The rear covers of a robot's head and torso stand well behind its frame. We need the arm that reaches out to them, one design for left and right, 800 a year.

Datum is the frame's flat rear face. It has two M4 threads, 50 mm above and below the bracket's middle. At the far end a sliding tab, 2 mm thick, lies flat against the bracket's outer side, 14 mm inboard of those threads. Two M4 screws hold it, 162 mm out and 50 mm above and below the middle. The tab's end flange has its inner face 180 mm out and is set up to 3 mm either way.

Leads cross through the bracket's middle about 45 to 65 mm out. Others are tied down by a saddle with a 19 mm square base, 135 mm out and 50 mm above the middle in the torso, 115 mm out and 50 mm below it in the head.

A push on the cover brings 100 N toward the frame, 15 mm to the side of the bracket. The front cover's rim keeps the rear cover from moving sideways.

Reaching out from a flat face, with a flat side for the tab, asks for a simple angle. I cut it from 2 mm 5052-H32, which takes a tight bend, and fold it once. The foot is 27 mm wide, with two 4.5 mm holes. The web is 124 mm high and 174 mm long, so the tab's flange still clears it by 3 mm when set fully inward.

Near the web's end, two holes take pressed-in M4 nuts, since the sheet is too thin for threads.

A 122 x 74 mm window lets the leads cross and leaves a 25 mm strip above and below, wide enough for the saddle's 19 mm base. The push gives 100 N x 15 mm = 1.5 N m. The two strips together have a section modulus of 33 mm³, so the stress is 45 MPa, well under yield. This counts on the front cover's hold: with its far end free to sway, the web would bend further under the push.

The piece is the same above and below its middle, so turned over it serves the other side.

The part in OpenSCAD (millimetres):

```openscad
// Shell bracket. Reaches from the frame toward a rear shell's flat back; x = 0 is the web's outer face, on the foot's side, where the tab lies; y = 0 is the foot's face on the frame.

$fn = 96;
eps = 0.01;

CLEAR_4 = 4.5;   // M4 clearance hole
CLINCH_4 = 5.4;  // M4 clinch nut: shank
WALL = 3;
BACK_Y = 160;
MAST = 50;
SHEET = 2;
BRACKET_H = 124;
BRACKET_FLANGE = 27;
BRACKET_HOLES = [-50, 50];
BRACKET_IN = 16;
TAB_SCREW = 20;
TAB_PLAY = 3;

BRACKET_DEPTH = BACK_Y - WALL + MAST / 2;
WEB_END = BRACKET_DEPTH - 2 * SHEET - TAB_PLAY - 1;

module rounded(size, r) {
    offset(r) square([size[0] - 2 * r, size[1] - 2 * r], center = true);
}

function arc(centre, r, from, to, n = 24) =
    [for (i = [0:n]) let (a = from + (to - from) * i / n) centre + r * [cos(a), sin(a)]];

// Section of the sheet, foot and web; the inside radius is t.
module bent(t, foot, web) {
    centre = [t, 2 * t];
    polygon(concat(
        [[-t, web]],
        arc(centre, 2 * t, 180, 270),
        [[foot, 0], [foot, t]],
        arc(centre, t, 270, 180),
        [[0, web]]
    ));
}

difference() {
    linear_extrude(BRACKET_H, center = true)
        bent(SHEET, BRACKET_FLANGE - SHEET, WEB_END);

    // window in the web
    translate([0, BRACKET_DEPTH / 2, 0])
        rotate([90, 0, 90])
            linear_extrude(10, center = true)
                rounded([BRACKET_DEPTH - 60, BRACKET_H - 50], 15);

    for (z = BRACKET_HOLES) {
        // frame screws
        translate([BRACKET_IN - SHEET, -eps, z])
            rotate([-90, 0, 0])
                cylinder(d = CLEAR_4, h = 5);

        // clinch nuts for the tab
        translate([0, BRACKET_DEPTH - TAB_SCREW, z])
            rotate([0, 90, 0])
                cylinder(d = CLINCH_4, h = 10, center = true);
    }
}
```
